Please design the driven pulley on a helicopter's tail rotor shaft. One a machine, 12 a year.

A 7 mm round belt comes from a pulley of 72 mm pitch diameter that turns at 4,375 rpm. The tail rotor must turn at 5,000. The belt makes a quarter turn on its way and enters up to 4.5° off your groove's plane. Each strand is stretched to 90 N, and full pitch asks a net pull of 62 N, in rain too.

Datum is the belt's middle plane. The shaft is 12 mm, with a 14.5 mm shoulder that ends 6 mm before that plane. Past the plane the shaft has a flat, 7 mm long, centred at 11.5 mm and 5.3 mm from the axis. The tail rotor's hub begins 64 mm past the plane.

The speeds fix the pitch diameter: 72 × 4,375 / 5,000 = 63 mm. It is turned from 6061-T6, with groove and bore in one chucking so that they run true at 5,000 rpm.

A wet round belt would slip in a round groove, so this one is a 36° vee in which the belt wedges. The bottom is rounded and lies 2.2 mm under the belt, which therefore bears on the flanks only. The rim stands 3 mm above the pitch line and guides the belt as it enters at an angle.

The rim is 12 mm wide and its face stands against the shaft's shoulder. A 24 mm hub runs on to 17 mm past the belt's plane and holds an M4 set screw over the flat. Full pitch gives 62 × 0.0315 = 2 N m, or about 370 N at the flat.

Six 10 mm holes lighten the web.

The part in OpenSCAD (millimetres):

```openscad
// Tail pulley.

$fn = 180;

LEAD_IN = 0.5;
EPS = 0.01;

ROUND_BELT_D = 7;
TAIL_PITCH_D = 63;
SHEAVE_HALF = 6;

VEE_ANGLE = 36;
VEE_R = 2.5;  // the belt wedges in the groove and stays clear of its rounded bottom: wet, it still pulls 73 N of the 62 that full pitch asks

TAIL_SET_SCREW = 11.5;

// A lathe profile of [radius, z, chamfer]; a chamfer of 0 leaves the corner sharp.
function eased(corners) =
    let (n = len(corners))
    [for (k = [0 : n - 1])
        let (p = [corners[k][0], corners[k][1]], size = corners[k][2])
        each size == 0 ? [p] :
            [for (other = [corners[(k + n - 1) % n], corners[(k + 1) % n]])
                let (q = [other[0], other[1]])
                p + (q - p) * size / norm(q - p)]];

// Profile of a pulley for the round belt, before its groove is cut.
function sheave(pitch_d, bore, hub_d, hub_end) = [
    [bore / 2, -SHEAVE_HALF, LEAD_IN],
    [pitch_d / 2 + 3, -SHEAVE_HALF, LEAD_IN],
    [pitch_d / 2 + 3, SHEAVE_HALF, LEAD_IN],
    [hub_d / 2, SHEAVE_HALF, 0],
    [hub_d / 2, hub_end, LEAD_IN],
    [bore / 2, hub_end, LEAD_IN]
];

function vee_apex(pitch_d) = pitch_d / 2 - ROUND_BELT_D / 2 / sin(VEE_ANGLE / 2);

function sheave_hole(pitch_d) = pitch_d / 6 - 0.5;

// Section of the belt groove: two flanks tangent to a rounded bottom.
module vee(pitch_d) {
    flank = 20;
    translate([vee_apex(pitch_d), 0])
        hull() {
            translate([VEE_R / sin(VEE_ANGLE / 2), 0])
                circle(r = VEE_R);
            polygon([
                [VEE_R / sin(VEE_ANGLE / 2), 0],
                flank * [cos(VEE_ANGLE / 2), -sin(VEE_ANGLE / 2)],
                flank * [cos(VEE_ANGLE / 2), sin(VEE_ANGLE / 2)]
            ]);
        }
}

module grooved(pitch_d, profile) {
    difference() {
        rotate_extrude()
            difference() {
                polygon(eased(profile));
                vee(pitch_d);
            }
        for (k = [0 : 5])
            rotate([0, 0, 30 + 60 * k])
                translate([pitch_d / 2 - 13.5, 0, -SHEAVE_HALF - EPS])
                    cylinder(d = sheave_hole(pitch_d), h = 2 * SHEAVE_HALF + 2 * EPS);
    }
}

TAIL_SHEAVE = sheave(TAIL_PITCH_D, 12, 24, 17);

difference() {
    grooved(TAIL_PITCH_D, TAIL_SHEAVE);
    translate([13, 0, TAIL_SET_SCREW])
        rotate([0, -90, 0])
            cylinder(d = 4, h = 13);
}
```
